This body holds a survey prism and its cover's servo, and tilts from 3° down to 18° up. The datum is where the horizontal tilt axis crosses the line of sight. The prism's 50 mm can seats 3.5 mm behind it, with a 20 mm nose 7.5 mm longer and three M3 threads on a 34 mm circle; a 56 mm trim ring surrounds the can, its flange starting 18 mm in front and the groove for its set screw lying 9 mm in front. The servo, 23 × 12 mm with screws 28 mm apart, has its output 44 mm above and its lugs 4 mm in front; its body and screws are centred 5.5 mm to the side of the output, away from the pivot screw's flank. An M6 pivot screw with an 8 mm shoulder and 7 mm of thread enters one flank, 36.5 mm out; a 3.9 mm peg, 37 mm behind, 16 mm above and 3 mm off the middle, away from that flank, drives the tilt; the rail lies 40 mm below. Twenty a year, outdoors.

The prism's seats must share one axis, so I mill the holder from a 6061-T6 block and cut them all from the front: 56 mm for the ring, then a flat for the can and 20 mm for its nose.

The body is 73 mm wide and 24 mm thick. Its underside is a 36.5 mm radius, which clears the rail by about 2.6 mm at 3° down. The wall beside the ring is 8.5 mm, enough for the pivot's thread. A radius that began at the tilt axis would fall away by up to 0.2 mm under the pivot's 8 mm shoulder, which would bear on half its seat and could stand askew. So that flank runs straight on to 5 mm below the axis, 1 mm past the shoulder, and a short slope leads from there into the radius.

Behind it a 48 mm boss, 15 mm long, takes the three can screws, countersunk from the back. Two blind 4 mm holes, 8 mm apart, hold pins that embrace the peg with 0.1 mm of play, or 0.15° at 37 mm.

On top, a recess seats the servo's lugs and a notch right through lets its body drop in. An M3 hole in the other flank takes a set screw for the ring.

The part in OpenSCAD (millimetres):

```openscad
/*
Front holder.

z runs along the line of sight from the trim ring's front face, y up, x toward the pivot's flank.
The brief's datum, on the tilt axis, lies at z = -21.
*/

$fn = 96;

eps = 0.01;
BOTH = [1, -1];
POINT = 140;  // drill point angle
LEAD_IN = 0.4;
PRESS = 0.02;
TILT_DEPTH = 21;
RING_FLANGE = 3;
RING_BODY = 56;
GLASS_TURN = 10;
HOLDER_R = 36.5;
HOLDER_TOP = 50;
HOLDER_BACK = 27;
HOLDER_SHOULDER = 35;
HOLDER_EDGE = 0.5;
TAB_X = 13;
BOSS_D = 48;
BOSS_BACK = 42;
CAN_SEAT = 24.5;
CAN_NOSE = [20, 32];
CAN_SCREWS = 34;
TAIL_AT = [-3, 16];
TAIL_PIN = [4, 28];
TAIL_IN = 7;
RING_SCREW_AT = 12;
SHOULDER_THREAD = [6, 7];
FLANK_DROP = 5;  // the pivot's flank runs straight so far below the tilt axis, to seat the whole of the 8 mm shoulder
COVER_ARM = 44;
SERVO = [23, 12, 22];
SERVO_OFFSET = -5.5;
SERVO_LUGS = 28;
SERVO_SEAT = 17;

// Cutter of (diameter, depth) steps, going down from the origin.
module hole(steps) {
    last = steps[len(steps) - 1];
    rotate_extrude()
        polygon([
            [0, eps],
            [steps[0][0] / 2, eps],
            for (s = steps) [s[0] / 2, -s[1]],
            if (last[0] > 0) [0, -last[1]]
        ]);
}

function drill_point(d, depth) = [[d, depth], [0, depth + d / 2 / tan(POINT / 2)]];

function plain(d, depth) = [[d, 0], [d, depth]];

function tapped(m, pitch, depth) =
    let (core = m - pitch)
    [[m, 0], [m, depth], [core, depth], each drill_point(core, depth + 3 * pitch)];

function seat(d, depth) = [[d + 2 * LEAD_IN, 0], [d, LEAD_IN], [d, depth]];

function blind_seat(d, depth) =
    let (core = round(d) - 0.2)
    [each seat(d, depth), [core, depth], each drill_point(core, depth + 0.7)];

function countersunk(head, d, depth) = [[head, 0], [d, (head - d) / 2], [d, depth]];

// Rounded rectangle from u0, u1, v0, v1.
module rounded_box(u0, u1, v0, v1, radius) {
    translate([u0 + radius, v0 + radius])
        offset(r = radius)
            square([u1 - u0 - 2 * radius, v1 - v0 - 2 * radius]);
}

CAN_HOLES = [for (k = [0:2]) CAN_SCREWS / 2 * [cos(GLASS_TURN + 120 * k), sin(GLASS_TURN + 120 * k)]];
TAIL_HOLES = [for (s = BOTH) [TAIL_AT[0], TAIL_AT[1] + s * TAIL_PIN[0]]];
SERVO_HOLES = [for (s = BOTH) SERVO_OFFSET + s * SERVO_LUGS / 2];

module holder_outline() {
    knee = [-HOLDER_R, 24];
    top = [-25, HOLDER_TOP];
    knee_r = 20;
    top_r = 3;
    lean = atan2(top[0] - knee[0], top[1] - knee[1]);  // of the flank above the knee, from upright
    hull() {
        circle(HOLDER_R, $fn = 180);
        // the slope from the flank's lower end runs into the radius, as its tangent
        polygon([[0, 0], [HOLDER_R, -FLANK_DROP], [HOLDER_R, 0]]);
        translate(knee + [knee_r, -knee_r * tan(lean / 2)])
            circle(knee_r, $fn = 180);
        translate(top + [top_r * tan((90 - lean) / 2), -top_r])
            circle(top_r);
        translate([HOLDER_R - top_r, HOLDER_TOP - top_r])
            circle(top_r);
    }
}

module holder_plate() {
    thickness = HOLDER_BACK - RING_FLANGE;
    translate([0, 0, -HOLDER_BACK])
        hull() {
            linear_extrude(thickness - HOLDER_EDGE)
                holder_outline();
            linear_extrude(thickness)
                offset(delta = -HOLDER_EDGE)
                    holder_outline();
        }
}

module servo_recess() {
    translate([0, 0, -SERVO_SEAT])
        linear_extrude(SERVO_SEAT)
            rounded_box(-HOLDER_R - 6, TAB_X, HOLDER_SHOULDER, HOLDER_TOP + 6, 3.5);
}

module servo_notch() {
    translate([0, 0, -HOLDER_BACK - eps])
        linear_extrude(HOLDER_BACK + eps)
            rounded_box(SERVO_OFFSET - SERVO[0] / 2 - 0.3, SERVO_OFFSET + SERVO[0] / 2 + 0.3,
                        HOLDER_SHOULDER, HOLDER_TOP + 6, 3.2);
}

module holder_boss() {
    translate([0, 0, -BOSS_BACK])
        cylinder(d = BOSS_D, h = BOSS_BACK - HOLDER_BACK + eps, $fn = 180);
}

difference() {
    union() {
        holder_plate();
        holder_boss();
    }

    servo_recess();
    servo_notch();

    translate([0, 0, -RING_FLANGE])
        hole(seat(RING_BODY, CAN_SEAT - RING_FLANGE), $fn = 180);
    translate([0, 0, -CAN_SEAT])
        hole(seat(CAN_NOSE[0], CAN_NOSE[1] + 0.5 - CAN_SEAT));

    for (p = CAN_HOLES)
        translate([p[0], p[1], -BOSS_BACK])
            rotate([180, 0, 0])
                hole(countersunk(6.72, 3.4, BOSS_BACK - CAN_SEAT + eps));

    for (x = SERVO_HOLES)
        translate([x, COVER_ARM, -SERVO_SEAT])
            hole(tapped(2, 0.4, 4.8));

    for (p = TAIL_HOLES)
        translate([p[0], p[1], -BOSS_BACK])
            rotate([180, 0, 0])
                hole(blind_seat(TAIL_PIN[0] - PRESS, TAIL_IN));

    translate([HOLDER_R, 0, -TILT_DEPTH])
        rotate([0, 90, 0])
            hole(plain(SHOULDER_THREAD[0], HOLDER_R - RING_BODY / 2 + 0.5));

    translate([-HOLDER_R, 0, -RING_SCREW_AT])
        rotate([0, -90, 0])
            hole(plain(3, HOLDER_R - RING_BODY / 2 + 0.5));
}
```
